The live contacts of our outdoor power connector are brass tubes slit into four tines, and brass alone would slowly lose its grip on the plug's pin. This part keeps the tines pressed inward.

Measured from the tube's tip, a groove runs round the tines from 1.4 to 5.6 mm. Its floor is 6.9 mm across and the tube outside it 7.5 mm. The slits are 0.8 mm wide. The part goes on over the tip, so it has to pass the 7.5 mm diameter and close again in the groove.

A 5 mm pin enters a 4.8 mm grip and moves each tine out by 0.1 mm at every plugging. The contact floats in a plastic tube of 8.2 mm bore, which the spring must not jam.

Expect damp air. Each connector has two live contacts, so we need 100,000 a year.

An open ring of strip fits the shallow groove and can be sprung on over the tip. I roll it from stainless 301 spring strip, which stands damp air without plating.

The strip is 0.3 mm thick, flush with the tube, so the 8.2 mm bore keeps 0.35 mm a side. At 4 mm wide it has 0.2 mm of end play in the groove.

In the groove the ring wraps 300 degrees and ends in short straight tips, with about 2.8 mm between them. As rolled, the same strip wraps 309 degrees and leaves about 2.2 mm. A tine is 6.9π/4 − 0.8 = 4.6 mm wide at the groove. The gap is narrower than that, so all four tines are held however the ring turns.

Opening it from 6.9 to 7.5 mm inside adds a bending stress of 193,000 × 0.15 × (1/3.6 − 1/3.9) = 620 MPa. But a ring rolled to 6.9 mm inside would lie in the groove without pressing. I roll it tighter, to 6.7 mm inside, and the program draws it so, before it is fitted. The groove then holds it open by 0.2 mm, and going over the tip stresses it to 193,000 × 0.15 × (1/3.5 − 1/3.9) = 850 MPa in all, so the strip must be full hard, which yields at about 965 MPa.

The part in build123d (millimetres):

```python
"""Line spring, drawn as rolled. z = 0 is its edge nearest the tube's tip, once fitted 1.5 mm behind the tip, which lies toward +z."""

from build123d import *

LINE_PIN = 5
TINE_WALL = 1.25
CLIP_T = 0.3
CLIP_W = 4
CLIP_WRAP = 300  # in the groove
CLIP_END = 0.4
CLIP_TIGHT = 0.1  # rolled to a smaller radius than the groove's, so that it presses


def turned(points, mode=Mode.ADD, arc=360, start=0):
    """Revolves an outline of (radius, z) about z."""
    with BuildSketch(Plane.XZ.rotated((0, 0, start))) as outline:
        Polygon(*points, align=None)
    revolve(outline.sketch, Axis.Z, arc, mode=mode)


def sleeve_r(pin):
    return pin / 2 + TINE_WALL


pin = LINE_PIN

fitted_r = sleeve_r(pin)
r = fitted_r - CLIP_TIGHT
wrap = CLIP_WRAP * (fitted_r - CLIP_T / 2) / (r - CLIP_T / 2)  # the same length of strip, before the groove opens it
with BuildPart() as part:
    turned([(r - CLIP_T, -CLIP_W), (r, -CLIP_W), (r, 0), (r - CLIP_T, 0)], arc=wrap)
    extrude(part.faces().sort_by(SortBy.AREA)[:2], CLIP_END)

result = part.part
```
